Rubber caps on the ends of a drone's skids wear out and must be replaced by hand, yet they mustn't pull off in long grass. The carbon skid tube, 16 mm outside with a 1 mm wall, is too thin for the caps. Design the end piece that goes between.

Measure back from the tube's open end. The cap is EPDM, 24 mm outside and 26 mm long, with a plain blind bore 17.6 mm across and 22.5 mm deep. It should cover the last 22 mm of the tube. It rests on the ground, so your part must stay within its 24 mm.

A hard landing puts about 130 N across each end; dragging may pull along the skid with 65 N. The end piece stays on the tube for the aircraft's life. With four ends to each aircraft, we use 800 a year.

The cap has to stretch to grip, so the part is a sleeve larger than its bore. Over the last 22 mm it is 18.6 mm across, 1 mm more than the rubber. Near the open end a barb rises to 19.4 mm. It tapers to 17.6 mm at the tip, so the cap starts by hand, and its square back resists pulling off.

Behind this, a collar 20.5 mm across and 17 mm long stops the cap. It stays well inside the cap's 24 mm, so rubber meets the ground first. Its far edge is tapered over 2 mm to slide through grass.

The bore is 16.2 mm right through, leaving 0.1 mm all round for glue. Over 39 mm of tube the bond covers some 1,960 mm², so 65 N is only 0.03 MPa.

Every face is round about one axis, so it is turned from 6061-T6 bar, then tumbled and anodised.

The part in FreeCAD (millimetres):

```python
"""Skid ferrule; z runs from the collar's far edge, at 0, to the tube's open end, at 39."""

import FreeCAD as App
import Part
from FreeCAD import Vector

TUBE_BOND = 0.2
LEAD_IN = 0.5
SKID_TUBE_D = 16
FERRULE_D, FERRULE_COLLAR, FERRULE_SPIGOT_D, FERRULE_SPIGOT = 20.5, 17, 18.6, 22
BARB_D, BARB_LENGTH = 19.4, 6
CAP_BORE = 17.6


def half_section(*points):
    """A section of (radius, z) points, to be revolved about z."""
    vectors = [Vector(r, 0, z) for r, z in points]
    return Part.Face(Part.makePolygon(vectors + vectors[:1]))


FERRULE_LENGTH = FERRULE_COLLAR + FERRULE_SPIGOT
FERRULE_TAPER = [(FERRULE_D / 2 - 1, 0), (FERRULE_D / 2, 2)]
FERRULE_BARB = [(BARB_D / 2, FERRULE_LENGTH - BARB_LENGTH), (BARB_D / 2, FERRULE_LENGTH - BARB_LENGTH + 1), (CAP_BORE / 2, FERRULE_LENGTH)]

bore, neck = (SKID_TUBE_D + TUBE_BOND) / 2, FERRULE_SPIGOT_D / 2
section = half_section((bore, LEAD_IN), (bore + LEAD_IN, 0), *FERRULE_TAPER, (FERRULE_D / 2, FERRULE_COLLAR), (neck, FERRULE_COLLAR), (neck, FERRULE_LENGTH - BARB_LENGTH),
                       *FERRULE_BARB, (bore, FERRULE_LENGTH))
ferrule = section.revolve(Vector(0, 0, 0), Vector(0, 0, 1), 360)

result = ferrule
Part.show(result)
```
